This corner joins the top of a drone's port fin to the end of its tailplane. The datum is the fin tip's leading edge. The fin's chord there is 233 mm, and it leans 7.5° inboard. The tailplane is level and has a 215 mm chord; its end lies 49.6 mm inboard and 43.5 mm above the fin's tip, and its leading edge 37 mm further aft. Both sections are 30 mm thick with 1 mm skins. The elevator's hinge spar runs almost to the tailplane's end, with its front 181 mm aft of the datum, and whatever plugs in there must stop ahead of it. Two 16 mm carbon tubes must be held: the fin's spar, 51 mm aft of the datum and swept back 44°, which stands 14 mm out of the fin, and the tailplane's, 77 mm aft, which stands out 16 mm. The joint carries about 50 N up or down from the tailplane, outdoors and far behind the centre of gravity. Fifty are needed a year.

The piece turns through 82.5° while one wing section changes into another, and has sockets in two directions. Printing in PA12 makes that without tools; a mould with cores would not pay at 50 a year.

A 50 mm bend radius on the chord plane meets both ends square. Spigots 8 mm long plug into fin and tailplane with 0.25 mm for glue, and keep the skins in line. Bores of 16.3 mm take both tubes to their ends, so the load passes from tube to tube through the corner and not through the skins alone.

A duct runs right through between 34% and 60% of the chord. It takes out weight where weight hurts balance most, and lets the powder out at both ends. About 4 mm of wall is left over it in the bend, and 2.7 mm in the spigots.

The part in build123d (millimetres):

```python
"""Port tail corner, built as the starboard one and mirrored at the end.
In the result X runs down the fin's span, Y aft and Z outboard; the datum, the fin tip's leading edge, lies at (-245, 1535, 0)."""

import math
from bisect import bisect
from itertools import pairwise
from build123d import *

WING_WALL = 0.8
WALL = 1
SIDES = (1, -1)  # upper and lower skin of a section
BOOM_X = 600
BOOM_W = 47
ROOT_X, TIP_X = BOOM_X + BOOM_W + 0.2, 2410
OUTER_ROWS = ((ROOT_X, -18, 428, 0.14), (TIP_X, 9, 261, 0.13))
CAMBER, BLUNT = 0.025, 0.5  # each skin is still this thick at the trailing edge
FLARE_NOSE, FLARE_TAIL, FLARE_RUN = 24, 36, 70  # root fillets in plan
FIN_Z, FIN_CANT, FIN_SPAN = 365, 7.5, 245
FIN_ROWS = ((0, 1276, 1595, 0.105), (FIN_SPAN, 1535, 1768, 0.13))
TAIL_LE, TAIL_TE, TAIL_T, CORNER_R = 1572, 1787, 0.14, 50
TAIL_SPAR_Y, TAIL_SPAR_D, SPIGOT = 1612, 16, 8
FIN_SPAR_SHARE, FIN_SPAR_ENDS = 0.22, (-36, FIN_SPAN + 14)
FLAP_CHORD = 55
COVE = 10
HINGE_SPAR_T = 6
GNSS_AT = (540, 1655)
GNSS_Z = 672


def steps(a, b, count, power=1.0):
    return [a + (b - a) * (k / count) ** power for k in range(count + 1)]


def solve(f, a, b):
    low = f(a) > 0
    for _ in range(36):
        a, b = (m, b) if (f(m := (a + b) / 2) > 0) == low else (a, m)
    return a


def through(rows, x):
    """The row at x, on curves that pass through all rows and never overshoot them."""
    rates = [[(v - u) / (b[0] - a[0]) for u, v in zip(a, b)] for a, b in pairwise(rows)]
    slopes = [rates[0], *([2 * p * q / (p + q) if p * q > 0 else 0 for p, q in zip(a, b)] for a, b in pairwise(rates)), rates[-1]]
    k = min(max(bisect([r[0] for r in rows], x) - 1, 0), len(rows) - 2)
    h = rows[k + 1][0] - rows[k][0]
    t = (x - rows[k][0]) / h
    return [(1 + 2 * t) * (1 - t) ** 2 * a + t * (1 - t) ** 2 * h * p + t * t * (3 - 2 * t) * b + t * t * (t - 1) * h * q
            for a, b, p, q in zip(rows[k], rows[k + 1], slopes[k], slopes[k + 1])][1:]


def rod(a, b, d):
    a, b = Vector(a), Vector(b)
    return Solid.make_cylinder(d / 2, (b - a).length, Plane(a, z_dir=b - a))


def point(place, *p):
    return (place * Pos(*p)).position


def panel(rows, camber=0.0, flares=(), run=FLARE_RUN):
    """A surface as a function of its span: leading edge, trailing edge, thickness and camber in mm."""
    def at(x):
        le, te, share = through(rows, x)
        thick = through([(r[0], r[3] * (r[2] - r[1])) for r in rows], x)[0] if len(rows) == 2 else share * (te - le)
        grow = [(max(1 - (x - root) * toward / run, 0) ** 2, nose, tail) for root, toward, nose, tail in flares]
        return le - sum(g * n for g, n, _ in grow), te + sum(g * t for g, _, t in grow), thick, camber * (te - le)
    return at


OUTER = panel(OUTER_ROWS, CAMBER, ((ROOT_X, 1, FLARE_NOSE, FLARE_TAIL),))
FIN = panel(FIN_ROWS)
TAIL = panel([(x, TAIL_LE, TAIL_TE, TAIL_T) for x in (0, 1)])


def wall_of(surface):
    return WING_WALL if surface is OUTER else WALL


def foil_point(surface, x, u, side, inset=0.0):
    """A point of the four-digit NACA section at x: u runs 0 to 1 from nose to tail, side is 1 above and -1 below; inset is square to the skin."""
    def spot(x, u):
        le, te, thick, camber = surface(x)
        s = u * u
        half = 5 * thick * (0.2969 * u - 0.126 * s - 0.3516 * s ** 2 + 0.2843 * s ** 3 - 0.1036 * s ** 4) + BLUNT * s
        return complex(le + (te - le) * s, camber * 4.2 * s * (1 - s) * (1.2 - 0.5 * s) + side * half)
    p = spot(x, u)
    if inset:
        along = spot(x, u + 1e-4) - spot(x, u - 1e-4)
        inward = along / abs(along) * -1j * side
        p += inward * inset * math.hypot(1, ((spot(x + 0.01, u) - spot(x - 0.01, u)) / 0.02 / inward).real)
    return Vector(x, p.real, p.imag)


def round_points(surface, x, count, inset=0.0, tail=1.2):
    """A whole section, from below its trailing edge round the nose; it ends where it is as thick as tail."""
    end = solve(lambda u: foil_point(surface, x, u, 1, inset).Z - foil_point(surface, x, u, -1, inset).Z - tail, 0.6, 1)
    return [foil_point(surface, x, abs(u), 1 if u >= 0 else -1, inset) for u in steps(-end, end, count)]


def spline(points):
    return Edge.make_spline(points, parameters=list(range(len(points))))


def whole_foil(surface, x, inset=0.0):
    points = round_points(surface, x, 24, inset)
    return Wire([spline(points), Edge.make_line(points[-1], points[0])])


def faceted(sections):
    """A hidden room of a printed piece, through polygons."""
    faces = [Face(Wire.make_polygon(end)) for end in (sections[0], sections[-1])]
    for near, far in pairwise(sections):
        for (a, b), (c, d) in zip(pairwise([*near, near[0]]), pairwise([*far, far[0]])):
            flat = abs((b - a).cross(c - a).normalized().dot(d - a)) < 1e-8
            faces += [Face(Wire.make_polygon(p)) for p in ([(a, b, d, c)] if flat else [(a, b, d), (a, d, c)])]
    solid = Solid(Shell(faces))
    return solid if solid.volume > 0 else Solid(solid.wrapped.Reversed())


def nose_points(surface, x, aft, gap, count=30):
    """The room between two skins, from their nose back to y = aft."""
    inset = wall_of(surface) + gap
    end = [solve(lambda u: foil_point(surface, x, u, side, inset).Y - aft, 0, 1) for side in SIDES]
    return [foil_point(surface, x, abs(u) * end[u < 0], 1 if u >= 0 else -1, inset) for u in steps(-1, 1, count)]


def spigot(surface, x0, x1, aft):
    """A plug that fits between two skins."""
    return faceted([nose_points(surface, x, aft, 0.25) for x in (x0, x1)])


STARBOARD_FIN = Pos(-BOOM_X, 0, FIN_Z) * Rot(0, FIN_CANT - 90, 0)  # X up the span, Z outboard
TAIL_TRIM = TAIL_TE - FLAP_CHORD - COVE + 1


def fin_spar_point(x):
    le, te = FIN(x)[:2]
    return Vector(x, le + FIN_SPAR_SHARE * (te - le), 0)


def swing(f):
    """From the starboard fin's tip (0) round to the tailplane's end (1), in that fin's frame."""
    return Pos(FIN_SPAN, 0, -CORNER_R) * Rot(0, (90 - FIN_CANT) * f, 0) * Pos(0, 0, CORNER_R)


def corner(aerial):
    fin_le, fin_te, fin_t, _ = FIN(FIN_SPAN)
    seat = STARBOARD_FIN.inverse() * Pos(-GNSS_AT[0], GNSS_AT[1], GNSS_Z)

    def blend(f):
        ease = 1 - (1 - f) ** 2
        return lambda x: (fin_le + (TAIL_LE - fin_le) * ease, fin_te + (TAIL_TE - fin_te) * ease, fin_t + (TAIL(0)[2] - fin_t) * f, 0)

    def duct(f, x=0.0):
        le, te, thick, _ = blend(f)(0)
        return [point(swing(f), x, le + share * (te - le), half * thick) for share, half in ((0.34, 0.37), (0.6, 0.24), (0.6, -0.24), (0.34, -0.37))]
    with BuildPart() as bend:
        add(Solid.make_loft([swing(f) * whole_foil(blend(f), 0) for f in steps(0, 1, 6)]))
        add(spigot(FIN, FIN_SPAN - SPIGOT, FIN_SPAN + 0.5, 1690))
        add(swing(1) * spigot(TAIL, -0.5, SPIGOT, TAIL_TRIM - HINGE_SPAR_T - 2))
        if aerial:
            add(seat * Solid.make_cylinder(14, 60, Plane((0, 0, -60))).split(seat.inverse() * Plane(swing(0.7) * Pos(0, 0, 11.5)), Keep.TOP))
            add(seat * rod((0, 0, -28), (0, 0, 1), 8.2), mode=Mode.SUBTRACT)
        add(faceted([duct(0, -SPIGOT - 1), *map(duct, steps(0, 1, 5)), duct(1, SPIGOT + 1)]), mode=Mode.SUBTRACT)
        add(rod(fin_spar_point(FIN_SPAN - 30), fin_spar_point(FIN_SPAR_ENDS[1] + 0.3), TAIL_SPAR_D + 0.3), mode=Mode.SUBTRACT)
        add(swing(1) * rod((-16.3, TAIL_SPAR_Y, 0), (SPIGOT + 1, TAIL_SPAR_Y, 0), TAIL_SPAR_D + 0.3), mode=Mode.SUBTRACT)
    return bend.part


part = corner(False)

with BuildPart() as other:
    add(part.mirror(Plane.YZ))

result = other.part
```
